- Turns with a hand knob and raises or lowers a mower's cutting unit by 30 mm in 300° of turn. A friction washer at the knob holds the setting.
- Datum: the lower face of the lid's hub, on the knob's axis; up is positive.
- Lid: the part bears upward on the datum face and passes a 14.3 mm hole, whose mouth is chamfered to 18.2 mm. An O-ring of 14 × 2.5 mm lies at +11.5 and is pushed on from above.
- Knob: an 11 mm socket from +14 to +24.4 that must fit one way only, with a 4.2 mm thread-forming screw from above.
- Cutting unit: two 4 mm steel pins, one above the other, 7.6 mm apart, tips 20.4 mm from the axis. Their middle moves from −42.7 to −12.7.
- A cross-shaped post on that unit, 8.2 mm over its corners near the tip and 9.6 mm at 58 mm lower, rises on the axis to +8.4 at most. It must keep the part upright before the lid is fitted, which is done at the lowest cut.
- Otherwise free to a radius of 30 mm and down to −51, save for the motor's 4 mm lead. It rises with the unit on the side opposite the pins, and leaves a radius of 25.6 mm free where it passes the height of the ledge.
- Load: 8 N down; 72 N up if the mower rides onto a stump.
- 60,000 a year.

Thirty millimetres in 300° is a lead of 36 mm. A helical ledge 3 mm thick runs between the two pins, so it drives the unit both up and down. Acetal slides well on steel pins and moulds to this shape in one piece.

The ledge reaches a radius of 25 mm, 0.6 mm short of the motor's lead, and overlaps the pins by 4.6 mm. It spans about 328°, which leaves at least 10° beyond each end of travel. With 72 N acting 4.2 mm from the drum, and 10 mm of ledge sharing it, the stress is about 20 MPa.

The ledge hangs from a drum with a 2.4 mm wall. A gap with sides leaning 4° parts the drum's two ends, so the mould can close there along the winding ledge.

A central tube stands over the post and keeps the cam upright. Its drafted bore widens from 8.8 mm at the top to 10.1 mm at the foot. The play is 0.2 to 0.3 mm a side at the highest cut and about 0.6 mm at the lowest, where 28 mm of post stands in the tube, all but its pointed top 2 mm at full width, and the cam can lean by about 3° until the lid is on. The tip of its key is then about 3 mm off the axis and its edge 8.5 mm, so the chamfered mouth of the lid's hole, 9.1 mm in radius, still catches it. The stem ends in a 20° taper, 1.6 mm long, that spreads the O-ring without cutting it. Above it, two unequal flats on the key let the knob on one way only.

The model, in build123d:

```python
"""Height cam. A drum whose lower edge is nearly one turn of a helical ledge; the cutting unit's two pins straddle it, and its inner tube stands over the post.

The brief's datum lies at z = CAM_TOP = 176.6; up is +z.
"""

import math
from build123d import *

THIN = 2.4
DRAFT, PIN_DRAFT = 1, 0.7  # degrees, on walls and on core pins
SLOPE = math.tan(math.radians(DRAFT))
SHUT_OFF = 4  # degrees, on faces where the two halves of a mould shut on each other
THIN_COVE = THIN / 2
BIG = (4.2, 8, 3.3, 4.6, 8.6)
CUT_HEIGHT = 35
CUT_TRAVEL = 15
CAM_BORE = 8.8
CAM_TUBE = 92
CAM_LEAD = 36
CAM_R = 25
CAM_DRUM = 18
CAM_T = 3
CAM_MID = 114
CAM_TOP = 176.6
CAM_STEM = 14
DIAL = 190
KEY_TOP = 201
KEY_D = 11
KEY_FLATS = (4.2, 3.8)
SEAL_LEAD = 20
STEM_LEAD = 1.6
KNOB_TURN = CUT_TRAVEL / CAM_LEAD * 360


def steps(start, end, count):
    return [start + (end - start) * k / count for k in range(count + 1)]


def taper(x, y, tip, root, d, draft=DRAFT):
    """A drafted boss or core pin, d across at its tip."""
    h = abs(root - tip)
    return Solid.make_cone(d / 2, d / 2 + h * math.tan(math.radians(draft)), h, Plane((x, y, tip), z_dir=(0, 0, root - tip)))


def pilot(x, y, floor, mouth, screw):
    """The cored hole in which a screw forms its thread."""
    return taper(x, y, floor, mouth, screw[2] - 2 * abs(mouth - floor) * math.tan(math.radians(PIN_DRAFT)), PIN_DRAFT)


def lead_in(x, y, mouth, deep, d, size):
    """The chamfer at the mouth of a hole of diameter d that runs from there toward the height deep."""
    return Solid.make_cone(d / 2 + size, d / 2 - 0.3, size + 0.3, Plane((x, y, mouth), z_dir=(0, 0, deep - mouth)))


def profile_face(points):
    """A section in the xz plane from its corners (x, z); a third number rounds that corner."""
    face = Face(Wire.make_polygon([(x, 0, z) for x, z, *_ in points]))
    for x, z, radius in (p for p in points if len(p) > 2):
        face = face.fillet_2d(radius, face.vertices().sort_by_distance((x, 0, z))[:1])
    return face


def turned(points):
    """A solid of revolution about z, from its half section (r, z)."""
    return Solid.revolve(profile_face(points), 360, Axis.Z)


def knob_key(play, z0, z1):
    """The drafted key between height cam and knob; its two unequal flats fit one way only."""
    key = taper(0, 0, z1, z0, KEY_D + play + 2 * SLOPE * (KEY_TOP - z1))
    for s, flat in zip((1, -1), KEY_FLATS):
        key = key.split(Plane((s * (flat + play / 2), 0, KEY_TOP), z_dir=(s, 0, SLOPE)), keep=Keep.BOTTOM)
    return key


CAM_SPAN = KNOB_TURN + 19


def cam_loft(section, span=CAM_SPAN):
    """A solid lofted once round the cam through sections (r, z), given the height of the ledge there."""
    return Solid.make_loft([Rot(0, 0, a) * profile_face(section(CUT_HEIGHT + CAM_MID + a * CAM_LEAD / 360)).outer_wire() for a in steps(-span, span, 27)])


def drum(z):
    return CAM_DRUM + (CAM_TOP - z) * SLOPE


def cam_gap():
    """The drafted gap between the two ends of the drum."""
    spread = math.tan(math.radians(180 - CAM_SPAN + 1))
    wedge = lambda z, g: Wire.make_polygon([(x, s * (g - x * spread), z) for x, s in ((-6, 1), (-70, 1), (-70, -1), (-6, -1))])
    return Solid.make_loft([wedge(CAM_TOP - THIN, 0), wedge(CAM_TOP - THIN - 80, 80 * math.tan(math.radians(SHUT_OFF)))], ruled=True)


foot, plate, shoulder = CUT_HEIGHT + CAM_TUBE, CAM_TOP - THIN, DIAL + 0.6
tube, stem, bore = CAM_BORE / 2 + 2.3, (CAM_STEM - 0.05) / 2, CAM_DRUM - THIN
with BuildPart() as cam:
    add(cam_loft(lambda z: [(drum(z) - THIN, z - CAM_T / 2), (CAM_R, z - CAM_T / 2), (CAM_R, z + CAM_T / 2), (drum(z), z + CAM_T / 2, THIN_COVE), (CAM_DRUM, plate + 0.5),
                            (CAM_DRUM - 1, plate + 2), (bore - 3, plate + 2), (bore - 3, plate + 0.3), (bore, plate - 0.5, THIN_COVE)]))
    add(cam_gap(), mode=Mode.SUBTRACT)
    add(turned([(0, foot), (tube, foot), (tube + 0.5, plate, THIN_COVE), (CAM_DRUM - 0.5, plate), (CAM_DRUM - 0.5, CAM_TOP), (stem + 0.17, CAM_TOP, THIN_COVE),
                (stem + 0.02, shoulder - STEM_LEAD, 1), (stem - STEM_LEAD * math.tan(math.radians(SEAL_LEAD)), shoulder, 0.2), (0, shoulder)]))  # tube, plate, and stem with its lead-in
    add(knob_key(0, shoulder, KEY_TOP - 0.3))
    add([taper(0, 0, DIAL - 2.6, foot - 1, CAM_BORE, 0.6), lead_in(0, 0, foot, DIAL, CAM_BORE + 1.3, 0.6), pilot(0, 0, DIAL - 1, KEY_TOP - 0.3, BIG)], mode=Mode.SUBTRACT)

result = cam.part
```
